Glass-fronted panels, 1.5 to 6 mm thick and up to 0.5 kg, are laid on a flat face by a robot and may arrive 2.5 mm out of place; this small part stands at the face's edge, guides the panel in and then holds its edge in line with the edge of the face. It is fixed by one M3 screw into the side of the plates under the panel, 15 mm below the panel's seat and 5 mm above the plates' underside, which it must not pass; these heights are square to the face. Six of the eight faces slope at 60 degrees, and there the two parts at the lower edge also carry the panel's weight. With its screw head it may stand out 12 mm at most, and 1,880 are needed a year.

The panel's edge slides on this part, so it is acetal, which is slippery and softer than glass.

It is a flat finger 26 mm high, 10 wide and 6 thick. The lower end stops 1 mm above the plates' underside, and the upper end stands 7 mm above the panel's seat. The first 2 mm are straight and locate the edge, enough for the full thickness of a 1.5 mm panel. The next 5 mm slope back by 3 mm, which catches a panel that is 2.5 mm off. The tip is still 3 mm thick. On a sloping face each of the two lower parts carries 2.1 N, which bends it with only 1 MPa at its hole.

The section is the same over the whole width. I mill it along a strip, cut off 10 mm lengths, drill one 3.4 mm hole and tumble the pieces to take off the burrs. That needs no mould. With a button head the part stands out less than 8 mm. The hole lets the part drop by 0.2 mm or turn, and a lower end level with the plates' underside would then pass it. The 1 mm gap takes that drop together with a turn of 9 degrees. Such a turn moves the tip 3.4 mm aside, which is easily seen, so it is enough to hold the part upright by hand while the screw is tightened.

CAD program (FreeCAD, mm):

```python
"""Edge locator. Its slope leads in a panel that is laid up to 3 aside.
The origin is on the screw's axis, at the side of the plates. Y points up to the panel's seat, which is at 15, and Z away from the plates."""

import FreeCAD as App
import Part
from FreeCAD import Vector

CLEAR = {3: 3.4, 4: 4.5, 5: 5.5, 6: 6.6, 8: 9}
NEST_THICK = 10
LOCATOR_WIDE, LOCATOR_THICK, LOCATOR_HIGH, LOCATOR_LEAD_IN = 10, 6, 26, (3, 5)
LOCATOR_GAP = 1  # from the plates' underside up to the lower end, for the play and turn on the screw

low, (wide, high) = LOCATOR_GAP - NEST_THICK / 2, LOCATOR_LEAD_IN
top = low + LOCATOR_HIGH

points = [(low, 0), (top - high, 0), (top, wide), (top, LOCATOR_THICK), (low, LOCATOR_THICK)]
outline = Part.makePolygon([Vector(-LOCATOR_WIDE / 2, y, z) for y, z in points + points[:1]])
locator = Part.Face(outline).extrude(Vector(LOCATOR_WIDE, 0, 0))
locator = locator.cut(Part.makeCylinder(CLEAR[3] / 2, LOCATOR_THICK))

result = locator
Part.show(result)
```
